The lead of a miniature switch leaves its glass-filled PBT case at a right angle, and gets pulled and bent there. Heights are above the case's outer face.

- Lead: 2.7 mm vinyl sheath over three cores of 0.7 mm, side by side at 0.8 mm pitch.
- Opening in the case: 3.2 × 1.6 mm with round ends, 0.5 mm deep. Behind it is a recess of 3.8 × 2 mm, 0.6 mm deep, open to the inside.
- The case's face is 3 mm wide and ends 2.7 mm beyond the opening's centre.
- The cores must pass into the case, which is later filled with liquid resin. None may run out through the opening.
- Room: 5.5 mm above the face.
- Pulls on the lead must not reach the solder joints.
- Needed: 20,000 a year, without clips or ties.

A separate grommet would need a clip or a tie to grip the sheath, and the brief rules out both. The relief is therefore injected round the lead and the empty case together. Urethane stays flexible and fuses with the vinyl sheath.

Its neck fills the opening, and a 3.8 × 2 mm foot fills the recess behind, so a pull on the lead bears on the case's roof. The same foot shuts the opening before the resin is poured, except for the cores' channel, which the fused sheath closes further up.

The sleeve is 3.9 mm in diameter and 4.4 mm high. The sheath ends 0.8 mm above the case, so 3.6 mm of it is held, inside a 0.6 mm wall. Below that only the cores continue, through a channel of 2.4 × 0.8 mm. A square shoulder, 2.4 mm high and as wide as the case's face, stands on the side toward the case's end.

The model, in CadQuery:

```python
"""Strain relief. Moulded onto the lead and the empty case: it fuses with the sheath, and its foot is keyed under the roof and shuts it for the potting."""

import cadquery as cq

EDGE = 0.2
LEAD_IN = 0.3
CASE_FACE_W = 3
CASE_H = 4.4
POCKET_DEPTH = 3.3
ROOF = CASE_H - POCKET_DEPTH
THROAT = 0.5  # depth of the opening in the roof, above its recess
LEAD_D = 2.7
CORE_PITCH = 0.8
SLEEVE_D, SLEEVE_H = 3.9, 4.4
SHOULDER_L, SHOULDER_H = 2.1, 2.4
SHEATH_END = 0.8  # above the case
KEY_L, KEY_W, FOOT_L, FOOT_W = 3.2, 1.6, 3.8, 2  # the strain relief's neck in the roof, and its foot under it
CORE_WAY_L, CORE_WAY_W = 3 * CORE_PITCH, CORE_PITCH

sleeve = cq.Workplane("XY").circle(SLEEVE_D / 2).extrude(SLEEVE_H).faces(">Z").edges().fillet(EDGE)
shoulder = (
    cq.Workplane("XY")
    .box(SHOULDER_L, CASE_FACE_W, SHOULDER_H, centered=(False, True, False))
    .edges("|Z and >X")
    .fillet(LEAD_IN)
)
neck = cq.Workplane("XY").slot2D(KEY_L, KEY_W).extrude(-THROAT)
foot = cq.Workplane("XY").workplane(offset=-THROAT).slot2D(FOOT_L, FOOT_W).extrude(THROAT - ROOF)
relief = sleeve.union(shoulder).union(neck).union(foot)

# Room of the sheath and of the cores
sheath = cq.Workplane("XY").workplane(offset=SHEATH_END).circle(LEAD_D / 2).extrude(SLEEVE_H - SHEATH_END)
cores = cq.Workplane("XY").slot2D(CORE_WAY_L, CORE_WAY_W).extrude(ROOF, both=True)

result = relief.cut(sheath).cut(cores)
```
